On the 30 mm axle of a wheel gearbox, the crown gear sits to one side, and something has to fill the gap between it and the far bearing. The gap is 55.5 mm long. At the bearing's end it is bounded by a shim ring 30 x 39 mm; at the gear's end by a flat hub face 46 mm across, cut by a 0.5 mm chamfer round its 30 mm bore and by an 8 mm wide keyway that reaches 18.3 mm from the axle's centre.

The axle nut squeezes the whole row with 30 kN, and the gear's squareness depends on it. The piece turns with the axle in oil and carries no torque. The input pinion's nose comes to 53.5 mm from the axle's centre. Four gearboxes a kit make 4,000 a year.

It only has to be stiff, square and the right length, so it is a plain sleeve turned from mild steel tube. The bore is 30.4 mm: it slides over the axle freely and leaves the gear to centre itself.

The outside is 38 mm, just inside the shim's 39, so the shim is backed over about 72% of its face and the pinion stays well clear. With 0.5 mm chamfers the end faces measure 349 mm², and 30 kN presses on the shim's end with 86 MPa. At the gear's end the keyway and the bore's chamfer leave 296 mm², which makes 101 MPa. Both are well under the 235 MPa yield of S235.

Length and parallel ends are what matter: a wrong length upsets the bearings' end play, and in the two gearboxes of a kit where the sleeve lies on the wheel's side the gear's mesh too, until shims make it up; ends out of parallel tilt the gear under the nut. I face the ends square to the bore.

The model, in build123d:

```python
"""Crown spacer."""

import math
from build123d import *

def sin(a):
    return math.sin(math.radians(a))


def tan(a):
    return math.tan(math.radians(a))


SHIM = 0.5  # picked from 0.1 to 1 at assembly, for 0.05 of end play and for the bevels' contact and backlash
HUB_SEAT = 41
CROWN_FROM = 15


def rounded(points, closed=True):
    """The corners with their radii and chamfers worked out: (point, centre of the arc that ends there, or None)."""
    out = []
    for k, corner in enumerate(points):
        p, size = Vector(*corner[:2]), corner[2] if len(corner) > 2 else 0
        if not size or not closed and k in (0, len(points) - 1):
            out.append((p, None))
            continue
        a, b = ((Vector(*points[i % len(points)][:2]) - p).normalized() for i in (k - 1, k + 1))
        half = a.get_angle(b) / 2
        reach = size / tan(half) if size > 0 else -size
        out += [(p + a * reach, None), (p + b * reach, p + (a + b).normalized() * (size / sin(half)) if size > 0 else None)]
    return out


def outline(points, plane=Plane.XY):
    """A sketch through the corners."""
    path = rounded(points)
    with BuildSketch(plane) as sketch:
        with BuildLine():
            for (a, _), (b, centre) in zip(path, path[1:] + path[:1]):
                if centre is not None:
                    ThreePointArc(a, centre + ((a + b) / 2 - centre).normalized() * (a - centre).length, b)
                elif (b - a).length > 1e-6:
                    Line(a, b)
        make_face()
    return sketch.sketch


def section(points):
    """Half a section (r, z), to be revolved about z."""
    return outline(points, Plane.XZ)


CROWN_BACK = HUB_SEAT - SHIM


def spacer(inside, outside, length):
    return [(inside / 2, 0), (outside / 2, 0, -0.5), (outside / 2, length, -0.5), (inside / 2, length)]


CROWN_SPACER = (30.4, 38, CROWN_BACK + CROWN_FROM)
profile = spacer(*CROWN_SPACER)

with BuildPart() as piece:
    revolve(section(profile), Axis.Z)

result = piece.part
```
